A small air cylinder must swivel at its front end, so that it doesn't bind when the carriages it joins stand slightly out of line. This piece sits on the cylinder's threaded nose, M16 x 1.5 and 17 mm long, against the shoulder behind it, and a nut 5 mm thick holds it there. It hangs in a fork 28 mm wide inside, on two M4 bolts with 6 mm ground shoulders; their axis crosses the cylinder's axis 5.5 mm ahead of the cylinder's shoulder, and their threads are 5 mm long. On one side, other parts begin 24 mm from the cylinder's axis. The cylinder pushes and pulls with up to 121 N. The head works in a dry, dusty hall and uses four, which makes forty a year.

With the pivot axis 5.5 mm ahead of the shoulder, a block 11 mm thick puts it in the middle. Block and nut then take 16 mm of the 17 mm nose.

The width is 27.4 mm, which leaves 0.3 mm to swivel at each wall of the fork. A 16.2 mm hole passes the nose, so 5.6 mm of metal remains at each side for the M4 thread. That decides the material: in steel the bolt's 5 mm of thread is enough, while aluminium would want about 8 mm. In use each bolt carries only some 60 N.

The block is 22 mm high, with 2.9 mm left above and below the nose. Its corners are cut by 3 mm. It is milled from S235 flat bar, and both pivot threads are made in a jig so that they line up. Zinc plating keeps off rust.

The part in CadQuery (millimetres):

```python
"""Slim flange."""

import cadquery as cq

SLIM = dict(bore=16, stroke=25, barrel=17.3, cap=20, cap_l=12, dead=52, nose=16, nose_l=17, rod=6, wf=22, thread=6, thread_l=16, port=5)  # nose, rod and ports to ISO 6432
NOSE_PLAY = 0.2
SLIM_INSIDE = 28
SWIVEL_PLAY = 0.3
SLIM_FLANGE_H = 22
FLANGE_T = 11
FLANGE_CORNER = 3
PIVOT_M = 4

inside = SLIM_INSIDE
high = SLIM_FLANGE_H
nose = SLIM["nose"]

wide = inside - 2 * SWIVEL_PLAY
block = (
    cq.Workplane("XY")
    .box(wide, high, FLANGE_T, centered=(True, True, False))
    .edges("|Z")
    .chamfer(FLANGE_CORNER)
    .faces(">Z")
    .workplane()
    .hole(nose + NOSE_PLAY)
    .faces(">X")
    .workplane(centerOption="CenterOfMass")
    .hole(PIVOT_M)
)

result = block
```
